- Sits in a ball nut and leads the balls of one circuit over the screw's crest, back by one turn. Four to a nut, 80,000 a year.
- Screw: 12 mm across its crest, 3 mm lead, right-hand. Balls: 2 mm, on a 12.3 mm circle.
- Nut: bore 12.6 mm, outside 25 mm. Its window is 6.3 mm along the axis and 9 mm across it, with 2.5 mm corners. From 9.4 mm off the axis outward it widens to 12 mm across. Its middle lies halfway between two turns of the nut's ball track.
- Rings with a 25 mm bore slide over the nut and close the window.
- The nut turns at up to 1,090 rpm, both ways, in grease. The balls carry no thrust while they cross.

The channel is a curved groove, slow to mill in so small a piece, and 80,000 a year pays for a mould. So it is metal injection moulded in 16MnCr5 and case-hardened against the rolling balls.

A ball's centre has to rise from 6.15 to 7.1 mm off the axis to pass the crest with 0.1 mm to spare. The lift and the step back of one lead are spread over 36° on each side of the middle, and start and end smoothly. The channel leaves 0.1 mm above and beside the ball. At one upper flank, where the ball climbs and steps back at once, only about 0.02 mm is left, but there the ball can give way to the other side.

Ears, 11.8 mm across, rest on the window's step, so the piece cannot drop onto the screw. Its outer face is curved and stays 0.06 mm under the nut's surface, so that the rings pass over and lock it in. The mould parts under the ears. A pocket 2.5 mm deep from outside thins the block and leaves about 1.7 mm over the channel.

The part in build123d (millimetres):

```python
"""Deflector. Its z points outward through the window, from the nut's axis. The channel is open toward the screw."""

import math
from build123d import *

LEAD = 3
BALL_D = 2
BALL_CIRCLE_R = 6.15
NUT_BORE = 12.6
NUT_D = 25
WINDOW_W = 6.3
WINDOW_L = 9
WINDOW_EAR_L = 12
WINDOW_STEP = 9.4
WINDOW_R = 2.5
RETURN_ANGLE = 36
RETURN_LIFT = 0.95
LOW = (Align.CENTER, Align.CENTER, Align.MIN)


def ball_way(angle):
    """A ball's centre, in a deflector's coordinates, at an angle from the deflector's middle.

    Within RETURN_ANGLE of the middle the ball rises over the screw's crest and goes back by one lead."""
    share = min(max((angle + RETURN_ANGLE) / (2 * RETURN_ANGLE), 0), 1)
    back = share**3 * (10 - 15 * share + 6 * share**2)
    radius = BALL_CIRCLE_R + RETURN_LIFT * (1 - (2 * share - 1) ** 2) ** 1.5 * (1 + 0.9 * (2 * share - 1) ** 2)
    return Vector(LEAD * (0.5 + angle / 360 - back), -radius * math.sin(math.radians(angle)), radius * math.cos(math.radians(angle)))


room, play = BALL_D / 2 + 0.1, 0.1
sections = []
for angle in range(-48, 49, 6):
    centre = ball_way(angle)
    near = [(p, math.sqrt(room**2 - p.Y**2)) for p in (ball_way(angle + k) - centre for k in range(-20, 21)) if abs(p.Y) < room]
    wide, high = max(abs(p.X) + r for p, r in near), max(p.Z + r for p, r in near)  # all that the passing balls sweep here
    with BuildSketch() as section:
        with BuildLine():
            EllipticalCenterArc((0, 0), wide, high, start_angle=0, arc_size=180)
            Polyline((-wide, 0), (-wide - 0.08, -3), (wide + 0.08, -3), (wide, 0))
        make_face()
    sections.append(Plane(centre, x_dir=(1, 0, 0), z_dir=(0, -1, 0)) * section.sketch)
with BuildPart() as deflector:
    with BuildSketch(Plane.XY.offset(WINDOW_STEP + 0.02)):
        RectangleRounded(WINDOW_W - play, WINDOW_L - play, WINDOW_R)
    extrude(amount=-6, taper=0.5)
    with BuildSketch(Plane.XY.offset(WINDOW_STEP + 0.02)):
        RectangleRounded(WINDOW_W - play, WINDOW_EAR_L - 2 * play, WINDOW_R)
    extrude(amount=3.5, taper=0.5)
    Cylinder(NUT_D / 2 - 0.06, 2 * WINDOW_W, rotation=(0, 90, 0), mode=Mode.INTERSECT)
    Cylinder(NUT_BORE / 2, 2 * WINDOW_W, rotation=(0, 90, 0), mode=Mode.SUBTRACT)
    loft(sections, mode=Mode.SUBTRACT)
    with Locations((WINDOW_W / 2, WINDOW_L / 2, 0), (-WINDOW_W / 2, -WINDOW_L / 2, 0)):  # the channel's thin ends are trimmed
        Box(3.4, 3, NUT_BORE / 2 + 0.4, align=LOW, mode=Mode.SUBTRACT)
    with BuildSketch(Plane.XY.offset(NUT_D / 2)):  # cored from outside
        RectangleRounded(WINDOW_W - 3, WINDOW_L - 2.5, 1)
    extrude(amount=-2.6, taper=2, mode=Mode.SUBTRACT)

result = deflector.part
```
